- Weighs down the belly of a small robot whose body hangs from its wheel axis. Four identical pieces side by side in each robot, 200 a year.
- Datum: the wheel axis, y rearward, z up.
- Together the four must give at least 500 g mm below the axis, and about 150 g mm ahead of it to balance the parts behind.
- Belly wall: inner radius 24 mm. Wall behind: front face at y = 6.4.
- Servos above: undersides at z = -16.9, from y = -6.1 to 6.1.
- Sensor above, at the front: keep below z = -10.3.
- Length free along the axis: 27.5 mm for all four.
- Stays in for good; dry indoor air; the robot is used by children.

The room is small, so density decides. Steel is the cheap dense choice; lead would be heavier but does not belong in a robot for children. Four plates of 6.35 mm stock with glue between them take 26 mm of the 27.5 mm, and a laser cuts the whole outline, so no milling is needed.

The curved edge has a radius of 23.9 mm and the rear edge is at y = 6.3, which leaves 0.1 mm for glue at both. Under the servos the top is at z = -17.2, 0.3 mm clear. Ahead of them it steps up to z = -14.4. That shoulder moves the centre of mass 5 mm forward of the axis.

Each plate weighs about 147 mm² x 6.35 x 0.00785 = 7.3 g, so four give 29 g at 19 mm down: about 560 g mm below the axis and 147 g mm ahead. Corners are rounded to 0.8 mm, and the plates are tumbled and zinc plated against burrs and rust.

CAD program (FreeCAD, mm):

```python
"""Ballast."""

import math

import FreeCAD as App
import Part
from FreeCAD import Vector

FIT = 0.3  # clearance a side in printed pockets
BODY_D = 52
WALL = 2
BODY_R = BODY_D / 2
ROOM_R = BODY_R - WALL
SERVO_L = 23
SERVO_W = 12.2
SERVO_NEAR = SERVO_W / 2
SERVO_FAR = SERVO_L - SERVO_NEAR
CHEEK_Y = SERVO_W / 2 + FIT
BALLAST_T = 6.35
BALLAST_CORNER_R = 0.8
BALLAST_SHOULDER_Z = -14.4
GLUE_LINE = 0.1
BALLAST_R = ROOM_R - GLUE_LINE
BALLAST_Y = CHEEK_Y - GLUE_LINE
BALLAST_TOP_Z = -SERVO_FAR - FIT


def ballast_outline():
    """One plate, about the wheel axis: its x is the body's y, its y the body's z."""
    shoulder = Vector(-math.sqrt(BALLAST_R**2 - BALLAST_SHOULDER_Z**2), BALLAST_SHOULDER_Z, 0)
    foot = Vector(BALLAST_Y, -math.sqrt(BALLAST_R**2 - BALLAST_Y**2), 0)
    rim = Part.Arc(shoulder, Vector(0, -BALLAST_R, 0), foot).toShape()
    sides = Part.makePolygon([
        foot,
        # Room for the servos
        Vector(BALLAST_Y, BALLAST_TOP_Z, 0),
        Vector(-CHEEK_Y - FIT, BALLAST_TOP_Z, 0),
        Vector(-CHEEK_Y - FIT, BALLAST_SHOULDER_Z, 0),
        shoulder,
    ])
    return Part.Face(Part.Wire([rim] + sides.Edges))


ballast = ballast_outline().extrude(Vector(0, 0, BALLAST_T))
corners = [e for e in ballast.Edges if e.BoundBox.ZLength > BALLAST_T / 2]
ballast = ballast.makeFillet(BALLAST_CORNER_R, corners)

result = ballast
Part.show(result)
```
